- Joins four parallel coils of one motor phase to its supply lead: 27.6 A continuous, 84 A peak.
- Coil ends: bare wire Ø1.2, standing parallel to the axis on R46.05, every 90°. They are soldered.
- Eight coil ends of the other two phases pass through on the same radius, 30° and 60° on from these. The part must stay clear of them.
- Supply lead: 4 mm², soldered on R54.3, 5.5° to one side of a coil end.
- A second phase has the same layout with its lead 5.5° to the other side.
- Centred on a plastic hub of R38.85; a plastic spacer lies on one face.
- Room: a trough of R49.3, with a cell 6.7 mm wide that reaches R57.6 at the lead; 2 mm of height.
- Potted in epoxy afterwards. 8,000 a year for both phases.

The two layouts are mirror images, so one flat part does both if it can be turned over. That calls for a plain stamping with nothing bent up: copper strip 1.52 mm thick, pierced and then blanked.

The ring runs from R39 to R43.5, a section of 6.8 mm². Current from three coils reaches the lead by two ways round, so about 10 A flows in it, or 1.5 A/mm². The terminal arm is 6.4 mm wide and carries the whole 27.6 A at 2.8 A/mm².

Four arms end in open forks 1.5 mm wide, which leave 0.15 mm for solder on each side of the wire. The forks open outward, so a coil end can be seen and reached with the iron. The arms stop at R48.6, inside the trough. A 3.2 mm hole takes the lead.

The model, in build123d:

```python
"""Outer phase ring."""

from math import atan2, cos, degrees, hypot, radians, sin
from build123d import *

TEETH = 12
TOOTH_ANGLE = 90
WIRE_PITCH = 1.28
FIRST_ROW = 32.25
FIRST_LAYER = 5.7
LOWEST_ROWS = (0, 2, 6, 10)                                      # first wire row of each of a coil's four layers; the coil end stands at the last
PHASE_LEAD = (FIRST_ROW + LOWEST_ROWS[-1] * WIRE_PITCH, -FIRST_LAYER - 3 * WIRE_PITCH)
TAB_ANGLE = TOOTH_ANGLE + 360 / TEETH + degrees(atan2(PHASE_LEAD[1], PHASE_LEAD[0]))
BUS_R = (39, 43.5)
BUS_T = 1.52
FUNNEL, FORK_W, TAB_W = (3, 1.4), 1.5, 5                         # mouth and throat of the funnels in the trough's floor, which guide the coil ends; width of a fork, with 0.15 for solder on each side, and of its arm
TERMINAL_R, TERMINAL_W, TERMINAL_HOLE_D, TERMINAL_PITCH = 54.3, 6.4, 3.2, 9.5
BAY_ANGLE = TAB_ANGLE - 180 / TEETH
TERMINAL_ANGLES = [BAY_ANGLE + k * TERMINAL_PITCH for k in (1, 0, -1)]


def polar(r, angle):
    return r * cos(radians(angle)), r * sin(radians(angle))


def fork(end, way):
    """The slot for a coil end that stands on the x axis. Its root is flush with the funnel's throat; way is +1 if it opens outward."""
    root = hypot(*end) + way * (FORK_W - FUNNEL[1]) / 2
    with BuildSketch() as slot:
        SlotCenterPoint((root + way * TAB_W / 2, 0), (root, 0), FORK_W)
    return slot.sketch


terminal_angle = TERMINAL_ANGLES[0] - TAB_ANGLE

with BuildPart() as ring:
    with BuildSketch() as flat:
        Circle(BUS_R[1])
        with PolarLocations(BUS_R[0], 4):
            RectangleRounded(hypot(*PHASE_LEAD) + TAB_W / 2 - BUS_R[0], TAB_W, 0.5, align=(Align.MIN, Align.CENTER))
        SlotCenterPoint(polar((TERMINAL_R + BUS_R[0]) / 2, terminal_angle), polar(TERMINAL_R, terminal_angle), TERMINAL_W)
        fillet([v for v in flat.vertices() if abs(hypot(v.X, v.Y) - BUS_R[1]) < 0.01], 0.8)
        with PolarLocations(0, 4):
            add(fork(PHASE_LEAD, 1), mode=Mode.SUBTRACT)
        with Locations(polar(TERMINAL_R, terminal_angle)):
            Circle(TERMINAL_HOLE_D / 2, mode=Mode.SUBTRACT)
        Circle(BUS_R[0], mode=Mode.SUBTRACT)
    extrude(amount=BUS_T)

result = ring.part
```
